A drone's landing leg hangs from a short beam that sticks out of the body, one on each side, 400 a year. Measured from the drone's centre, two clamps in the body hold it at 68 and 111 mm, and the leg's drive hangs from two more at 131 and 172 mm. Each clamp is 8 mm wide and grips an octagon 22 mm wide and 35 mm high with 5 mm corners. A 3 mm pin stands up out of the lower half of the innermost clamp to stop creep. Two speed controllers, 33 x 21 mm, lie on the beam's sides at 89.5 mm and must lose their heat into it. Cables need the space inside 60 mm. A hard landing pushes up with 112 N at the foot, 315 mm out.

The beam has to carry bending and heat, and its outside is set by the clamps. An extruded 6063 tube does both, and only needs sawing, drilling and anodising. With a 1.5 mm wall its section modulus is about 1,220 mm³. At the body's outer clamp edge, 115 mm out, the landing gives 112 x 0.2 = 22.4 N m, or 18 MPa, so the wall is set more by clamping and heat than by strength.

I cut it 114 mm long, from 62 to 176 mm. The inner end stands 2 mm past its clamp and keeps out of the cable space, and the outer end finishes flush with the last clamp. The flat sides stay whole, so the controllers have full contact. The only hole is 3.5 mm, through the floor, 6 mm from the inner end. It drops over the 3 mm pin with some play, so the pin locates without fighting the clamps.

CAD program (FreeCAD, mm):

```python
"""Leg stub. x runs outward from its inner end, which lies 62 mm from the drone's centre; z is up."""

import math
import FreeCAD as App
import Part
from FreeCAD import Vector

CLAMP_R = (68, 111)  # the body's two clamps, from the drone's centre
STUB_PIN_CLEAR = 3.5
BOOM_W, BOOM_H, BOOM_CORNER, BOOM_EDGE = 22, 35, 5, 2.5  # octagonal tube
BOOM_WALL = 1.5
STUB_IN = 62
LEG_STUB_OUT = 176


def octagon(w, h, corner, edge, length):
    y, z = w / 2, h / 2
    points = [
        Vector(0, y, corner - z),
        Vector(0, y, z - corner),
        Vector(0, y - corner, z),
        Vector(0, corner - y, z),
        Vector(0, -y, z - corner),
        Vector(0, -y, corner - z),
        Vector(0, corner - y, -z),
        Vector(0, y - corner, -z),
    ]
    outline = Part.Face(Part.makePolygon(points + points[:1]))
    bar = outline.extrude(Vector(length, 0, 0))
    long_edges = [e for e in bar.Edges if e.BoundBox.XLength > length / 2]
    return bar.makeFillet(edge, long_edges)


def boom_outline(length, grow=0.0):
    """The tube's outside, grown or shrunk all round."""
    return octagon(
        BOOM_W + 2 * grow,
        BOOM_H + 2 * grow,
        BOOM_CORNER + grow * (2 - math.sqrt(2)),
        BOOM_EDGE + grow,
        length,
    )


def bore(at, way, d, depth):
    """A flat-bottomed hole from a face."""
    return Part.makeCylinder(d / 2, depth, at, way)


LEG_STUB_HOLES = [(CLAMP_R[0] - STUB_IN, -1, STUB_PIN_CLEAR)]
length = LEG_STUB_OUT - STUB_IN
holes = LEG_STUB_HOLES

tube = boom_outline(length).cut(boom_outline(length, -BOOM_WALL))
for x, side, d in holes:
    tube = tube.cut(bore(Vector(x, 0, side * BOOM_H / 2), Vector(0, 0, -side), d, BOOM_H / 2))

result = tube
Part.show(result)
```
